This pin locks a motor by standing between the teeth of a star wheel.

- Datum: an aluminium face with a reamed guide hole, 5 mm across and 7 mm deep, right through. Motor windings begin 1.5 mm below the hole.
- Star: 4.5 to 6 mm above the face; tooth tips at 19 mm radius, roots at 15.5 mm. The pin's axis is at 21.5 mm.
- Spring: 6 mm outside, 5.3 mm inside, stands on the face and lifts the pin with 1.1 to 1.7 N.
- Solenoid: its face, 8 mm up, stops the pin in the locked position. A 2 mm rod pushes the pin down 2 mm to free the star.
- The star slips at 1 N m and may turn at 3,000 rpm when the pin rises. With its linings it has an inertia of 1.1 kg mm².
- Dry, indoors.
- 4,800 a year.

The teeth strike the pin, so it is 42CrMo4, turned, hardened to 50 HRC, with a ground stem. The slipping star limits the lasting push: a tooth's corner meets the round head at a slant, with a lever of 15.7 mm, so it is 1 N m / 15.7 mm = 64 N. The first blow is harder, as the pin must stop the star itself. At 3,000 rpm that carries 0.05 J; if pin, guide and star give about 0.1 mm per kN, the force peaks near 1 kN. It bends the stem at the guide's mouth with 1,000 N x 5.25 mm / 12 mm³ = 440 MPa, against some 1,400 MPa that the steel bears at 50 HRC. The aluminium is softer: after stops at full speed, check that the guide's mouth isn't bruised and that the pin still slides freely.

- The head is 8 mm across and exactly as thick as the star, 1.5 mm. It reaches in to radius 17.5, so it overlaps the teeth by 1.5 mm. Its edges are square, as a chamfer would let a tooth push it down.
- Above it a 4 mm neck faces the star when the pin is down. It clears the tips by 0.5 mm.
- The stem is 4.96 mm, which slides in the guide and passes through the spring. The spring pushes under the head.
- The stem reaches 5.5 mm into the guide, and 7.5 mm when pushed. That leaves 1 mm to the windings.
- At 13.5 mm long it weighs about 2.3 g, which helps it rise quickly.

The model, in CadQuery:

```python
"""Brake pin."""

import math
import cadquery as cq

SLIP = 0.04
HUB_FLANGE_TOP = 4
LINING_T = 0.5
STAR_T = 1.5
BRAKE_STROKE = 2
PIN_STEM_R, PIN_STEM, PIN_HEAD_R, PIN_NECK_R = 2.5, 5.5, 4, 2
STAR_Z = HUB_FLANGE_TOP + LINING_T
STAR_TOP = STAR_Z + STAR_T
SOLENOID_Z = STAR_TOP + BRAKE_STROKE


def chamfered(points):
    """An outline whose corners (a, b, chamfer) are broken by that much."""
    out = []
    for k, p in enumerate(points):
        if len(p) == 2:
            out.append(p)
            continue
        for q in (points[k - 1], points[(k + 1) % len(points)]):
            share = p[2] / math.dist(p[:2], q[:2])
            out.append((p[0] + (q[0] - p[0]) * share, p[1] + (q[1] - p[1]) * share))
    return out


BRAKE_PIN_PROFILE = [(0, -PIN_STEM), (PIN_STEM_R - SLIP / 2, -PIN_STEM, 0.3), (PIN_STEM_R - SLIP / 2, STAR_Z), (PIN_HEAD_R, STAR_Z), (PIN_HEAD_R, STAR_TOP),
                     (PIN_NECK_R, STAR_TOP), (PIN_NECK_R, SOLENOID_Z, 0.2), (0, SOLENOID_Z)]

result = (
    cq.Workplane("XZ")
    .polyline(chamfered(BRAKE_PIN_PROFILE))
    .close()
    .revolve(360, (0, 0, 0), (0, 1, 0))
)
```
